The tail boom of a small unmanned helicopter is a drawn aluminium tube, 80 mm outside with a 2 mm wall. This part joins its front end to the flat plate at the back of the body.

What it has to do, measured from the plate's face along the boom's axis:
- Bolt to the plate with eight M6 on a 126 mm circle, the first 22.5° from horizontal.
- Hold the tube square, its end near the plate.
- Leave 70 mm clear along the axis for the drive shaft.
- Carry 500 N m of bending. That is the tail rotor's 174 N at 1.4 m, doubled for gusts and landings.
- Avoid drilling or welding the tube here, where its stress is highest.
- Stand in salt spray. 12 a year.

With drilling and welding ruled out, the tube is bonded into a long socket. I turn flange and socket in one piece from 6061 bar, which resists salt well even bare. The glued faces can't stay bare, though: salt water creeps under epoxy on untreated aluminium, and nothing else holds the tube. So the socket's bore is etched and primed for bonding, and I ask the tube's designer for the same on the tube's front 67 mm.

The socket is 80.2 mm in bore, which leaves a 0.1 mm bond line, and 67 mm deep. In bending the glue sees about 500 000 / (π × 40² × 67) = 1.5 MPa, low for structural epoxy. A lip of 74 mm bore, 3 mm thick, stops the tube and still clears the shaft's 70 mm.

The 80.2 mm suits only a tube that is true to size. Drawn tube can be some 0.3 mm over 80 mm at its widest, and then it won't go in. So each socket is bored 0.2 mm over its own tube, measured where that is widest. The largest bore, 80.5 mm, takes only 0.15 mm off the socket's wall.

Outside, the socket tapers from 92 to 85 mm. Its wall falls from 5.9 to 2.4 mm toward the free end, so that stiffness changes gradually and the glue's edge isn't peeled.

The flange is 150 mm across and 6 mm thick. The worst bolt carries about 4 × 500 / (8 × 0.126) = 2 kN, modest for M6, and there is room for its head beside the socket.

That pull also bends the flange at the socket's foot, 17 mm from the bolt, over a strip about 36 mm wide: 6 × 2000 × 17 / (36 × 6²) = 157 MPa. 6061-T6 yields at about 240 MPa, so it holds once. But with the tail's constant shaking a crack could start in a sharp corner there, so the corner has a 3 mm radius. It ends 9 mm short of the screw heads.

The part in FreeCAD (millimetres):

```python
"""Boom ring."""

import math
import FreeCAD as App
import Part
from FreeCAD import Vector

Z = Vector(0, 0, 1)
EASE = 0.5                    # lead-in chamfer
CLEAR = {3: 3.4, 4: 4.5, 5: 5.5, 6: 6.6, 8: 9, 10: 11, 12: 13}
BOOM_D = 80                   # a tube true to size; each socket is bored 0.2 over its own tube, measured where that is widest
BOOM_RING = 150
BOOM_PCD = 126
FOOT_R = 3                    # radius at the socket's foot, where the flange bends


def polar(radius, angle, z=0):
    a = math.radians(angle)
    return Vector(radius * math.cos(a), radius * math.sin(a), z)


def circle(pcd, count, z=0, start=0):
    return [polar(pcd / 2, start + 360 * k / count, z) for k in range(count)]


ring = BOOM_RING / 2
stop = (BOOM_D - 6) / 2
# The socket's bore is etched and primed for bonding
bore = (BOOM_D + 0.2) / 2
foot = Vector(92 / 2, 0, 6)
lip = Vector((BOOM_D + 5) / 2, 0, 70)

# Half of the turned section, with a lead-in at its outer corners
points = [
    Vector(stop + EASE, 0, 0),
    Vector(ring - EASE, 0, 0),
    Vector(ring, 0, EASE),
    Vector(ring, 0, 6 - EASE),
    Vector(ring - EASE, 0, 6),
    foot,
    lip + (foot - lip).normalize() * EASE,
    Vector(lip.x - EASE, 0, 70),
    Vector(bore + EASE, 0, 70),
    Vector(bore, 0, 70 - EASE),
    Vector(bore, 0, 3),
    Vector(stop + EASE, 0, 3),
    Vector(stop, 0, 3 - EASE),
    Vector(stop, 0, EASE),
]
section = Part.Face(Part.makePolygon(points + points[:1]))
part = section.revolve(Vector(0, 0, 0), Z, 360)

foot_edges = [e for e in part.Edges
              if isinstance(e.Curve, Part.Circle)
              and abs(e.Curve.Center.z - foot.z) < 0.1
              and abs(e.Curve.Radius - foot.x) < 0.1]
part = part.makeFillet(FOOT_R, foot_edges)

holes = [Part.makeCylinder(CLEAR[6] / 2, 6, p, Z) for p in circle(BOOM_PCD, 8, 0, 22.5)]
part = part.cut(Part.makeCompound(holes))

result = part
Part.show(result)
```
